The base closes the bottom of a DN400 turbomolecular pump and carries everything else. Datum: centre of its underside, z up, x and angles from the water side.
- Casing: bore 424, lower face at z = 25, eight M10 screws on 460 at 22.5° + 45° steps, 7.5 kN each. They press the stator stack onto the base at z = 42; its lowest ring has bore 403 and a skirt of bore 414, 2 deep.
- From below: motor column, 123.92 diameter, eight M6 on 148 at 22.5° + 45° steps; exhaust, bore 100 at x = -154, four M6 on 130 at ±60° and ±120°; water block, M6 at (169, ±27); socket, 17.8 barrel at (0, -120), four M3 on 32 at 45° + 90° steps.
- Legs: M12 on 400 at 45° + 90° steps. Anchors: M12 on 400 at 75°, 105°, 255°, 285°.
- Earth screw inside: M4 at (-40, -120).
- Air outside, oily fore-vacuum inside. 200 a year.

The base parts air from vacuum, so it is one piece of 304, turned and then milled, drilled and tapped, with no welds. All threaded holes are blind. The M10 holes are 19 mm deep in a 24 mm rim, which leaves 5 mm.

The casing slides over a 423.8 mm spigot. Its groove has a 415.8 mm root, so a 5.3 mm cord is squeezed by 23%, even if the casing's height varies by a few tenths. The screws bend the rim about the spigot: 60 kN × 18 mm round a 424 mm circle gives only about 8 MPa.

A 413.8 mm step, 2.4 mm high, centres the stack's skirt. The exhaust bore cuts into this ring seat and leaves about 2.5 mm of it there, which I accept for the full 100 mm bore. Column, exhaust and socket seal in shallow recesses on the underside, open to the bore where they can be, so they are easy to cut and clean.

CAD program (CadQuery, mm):

```python
"""Base. z = 0 is its underside, as in the brief, but x runs through a casing screw: the water side, the brief's x, lies at WATER_ANGLE."""

import cadquery as cq

PITCH = {3: 0.5, 4: 0.7, 5: 0.8, 6: 1, 8: 1.25, 10: 1.5, 12: 1.75}
CORE = {3: 2.5, 4: 3.3, 5: 4.2, 6: 5, 8: 6.8, 10: 8.5, 12: 10.2}
PLAY = 0.2
FLIP = (180, 0, 0)

LEG_CIRCLE = 400
STUD_M = 12
STUD_L = 15
BASE_D, BASE_T = 484, 24
BASE_FLOOR, BASE_H = 38, 42
WATER_ANGLE = -67.5
OUTLET_ANGLE = WATER_ANGLE + 180
CASING_D = 434
CASING_WALL = 5
CASING_BORE = CASING_D - 2 * CASING_WALL
FLANGE_CIRCLE = 460
ROTOR_D = 400
GAP = 1.5
SPACER_BORE = ROTOR_D + 2 * GAP
RIM_D = 414
NEST = 2.4
COLUMN_D = 124
SOCKET_R = 120
SOCKET_D = 18
SOCKET_SEAL = (23.5, 1.5)
BLOCK_R = 169
PIPE_BORE = 100
ELBOW_R = 154
CASING_GROOVE = (CASING_BORE - 8.2, BASE_T + 5.5, BASE_T + 11.7)
COLUMN_SEAL = (COLUMN_D, COLUMN_D + 9.2, 2.7)
ELBOW_SEAL = (107, 116.4, 2.7)
WATER = cq.Workplane("XY").transformed(rotate=(0, 0, WATER_ANGLE))
ELBOW = cq.Workplane("XY").transformed(rotate=(0, 0, OUTLET_ANGLE)).center(ELBOW_R, 0)
BLOCK = WATER.center(BLOCK_R, 0)
SOCKET = WATER.center(0, -SOCKET_R)
EARTH = WATER.transformed(offset=(-40, -SOCKET_R, BASE_FLOOR), rotate=FLIP)
FLANGE = cq.Workplane("XY").transformed(offset=(0, 0, BASE_T), rotate=FLIP)


def holes(places, d, depth):
    """Cylinders to cut, running along the normal of the places' workplane."""
    return places.circle(d / 2).extrude(depth)


BASE_TAPS = [
    (FLANGE.polarArray(FLANGE_CIRCLE / 2, 0, 360, 8), 10, 16),
    (WATER.polarArray(LEG_CIRCLE / 2, 45, 360, 4), STUD_M, STUD_L + 3),
    (WATER.polarArray(LEG_CIRCLE / 2, 75, 360, 2), STUD_M, STUD_L + 3),
    (WATER.polarArray(LEG_CIRCLE / 2, 105, 360, 2), STUD_M, STUD_L + 3),
    (WATER.polarArray(148 / 2, 22.5, 360, 8), 6, 15),
    (ELBOW.polarArray(130 / 2, 60, 360, 2), 6, 15),
    (ELBOW.polarArray(130 / 2, 120, 360, 2), 6, 15),
    (BLOCK.pushPoints([(0, -27), (0, 27)]), 6, 15),
    (EARTH, 4, 10),
    (SOCKET.polarArray(32 / 2, 45, 360, 4), 3, 8),
]

spigot_r = (CASING_BORE - PLAY) / 2
rim_r = (RIM_D - PLAY) / 2
base = (
    cq.Workplane("XZ")
    .polyline([
        (COLUMN_D / 2, 0),
        (BASE_D / 2 - 1, 0),
        (BASE_D / 2, 1),
        (BASE_D / 2, BASE_T - 0.5),
        (BASE_D / 2 - 0.5, BASE_T),
        (spigot_r, BASE_T),
        (spigot_r, BASE_H - NEST - 0.5),
        (spigot_r - 0.5, BASE_H - NEST),
        (rim_r, BASE_H - NEST),
        (rim_r, BASE_H - 0.4),
        (rim_r - 0.4, BASE_H),
        (SPACER_BORE / 2, BASE_H),
        (SPACER_BORE / 2, BASE_FLOOR),
        (COLUMN_D / 2 + 0.5, BASE_FLOOR),
        (COLUMN_D / 2, BASE_FLOOR - 0.5),
    ])
    .close()
    .revolve(360, (0, 0, 0), (0, 1, 0))
)

root, low, high = CASING_GROOVE
base = base.cut(
    cq.Workplane("XY", origin=(0, 0, low)).circle(BASE_D / 2).circle(root / 2).extrude(high - low)
)
base = base.cut(holes(SOCKET, SOCKET_D, BASE_FLOOR))
base = base.cut(holes(SOCKET, *SOCKET_SEAL))

inner, outer, depth = COLUMN_SEAL
base = base.cut(cq.Workplane("XY").circle(outer / 2).circle(inner / 2).extrude(depth))

base = base.cut(holes(ELBOW, PIPE_BORE, BASE_H))  # exhaust
inner, outer, depth = ELBOW_SEAL
base = base.cut(ELBOW.circle(outer / 2).circle(inner / 2).extrude(depth))

for places, m, depth in BASE_TAPS:
    base = base.cut(holes(places, m, depth))
    base = base.cut(holes(places, CORE[m], depth + 2 * PITCH[m]))

result = base
```
